Hot process gas leaves a vacuum pump through a pipe that runs under the machine's deck and turns up to the outlet valve. One a machine, 1,000 a year.

Datum: where the pipe's level and upright axes cross; y forward, z up.
- Upright end: a KF40 weld stub with a 40 mm socket, from z = 88.1 up. The flange's face is at z = 118.1, and the pipe is welded from inside, 5 mm below it.
- Level end: butt weld at y = 262.1 to a bellows cuff, 40 mm outside with a 2 mm wall.
- Two saddles, 25 mm wide, are welded on at y = 118 and 220.
- The spigot of a drain boss, 11.9 mm in diameter, enters from below at y = 170.
- Room: deck underside at z = 27 from y = 95 on, a shield at z = -36, a guard at y = -50.
- 0.35 bar gauge; powder, and condensate that may be corrosive.

Both ends call for a 40 mm tube, and the cuff for a 2 mm wall, so I keep 40 x 2 throughout: the bore is 36 mm without a step where powder could settle. The gas rules out coatings and plain steel; 316L resists it and welds to its neighbours.

One bend does the turn. A bought elbow would add a weld in the dirtiest place. The bend's radius is 80 mm, twice the diameter. The stub needs a straight end above z = 88, so the radius could grow by only 8 mm. At 80 mm the upright leg keeps 33 mm of straight pipe, of which 25 mm go into the stub.

The level leg is straight from y = 80, so both saddles and the drain sit on straight pipe. A 12 mm hole at y = 170, through the lower wall only, takes the drain's spigot.

CAD program (CadQuery, mm):

```python
"""Exhaust pipe."""

import cadquery as cq

OUTLET_Y = -80
STACK_Y = 432
EXHAUST_L = 52
EXHAUST_Y = STACK_Y - EXHAUST_L / 2
PIPE_D = 40
PIPE_WALL = 2
BELLOWS_L = 130
PIPE_DRAIN_Y = 90
DRAIN_SPIGOT_D = 12
KF40_GAP = 3.9
STUB_WELD = 5
PIPE_Z = 78
PIPE_BEND = 80
ELBOW_LEG = 85
VALVE_Z = 200
STUB_Y, STUB_Z = EXHAUST_Y - ELBOW_LEG - STUB_WELD, VALVE_Z - KF40_GAP
BELLOWS_Y = STUB_Y - KF40_GAP - BELLOWS_L
PIPE_RUN, PIPE_RISE = BELLOWS_Y - OUTLET_Y, STUB_Z - STUB_WELD - PIPE_Z


def bent_pipe(run, rise, radius):
    """A pipe that comes along y to the origin and turns up there."""
    path = (
        cq.Workplane("YZ")
        .moveTo(0, rise)
        .lineTo(0, radius)
        .tangentArcPoint((radius, 0), relative=False)
        .lineTo(run, 0)
    )
    return (
        cq.Workplane("XY", origin=(0, 0, rise))
        .circle(PIPE_D / 2)
        .circle(PIPE_D / 2 - PIPE_WALL)
        .sweep(path)
    )


drain = (
    cq.Workplane("XY", origin=(0, PIPE_DRAIN_Y - OUTLET_Y, 0))
    .circle(DRAIN_SPIGOT_D / 2)
    .extrude(-PIPE_D)
)

result = bent_pipe(PIPE_RUN, PIPE_RISE, PIPE_BEND).cut(drain)
```
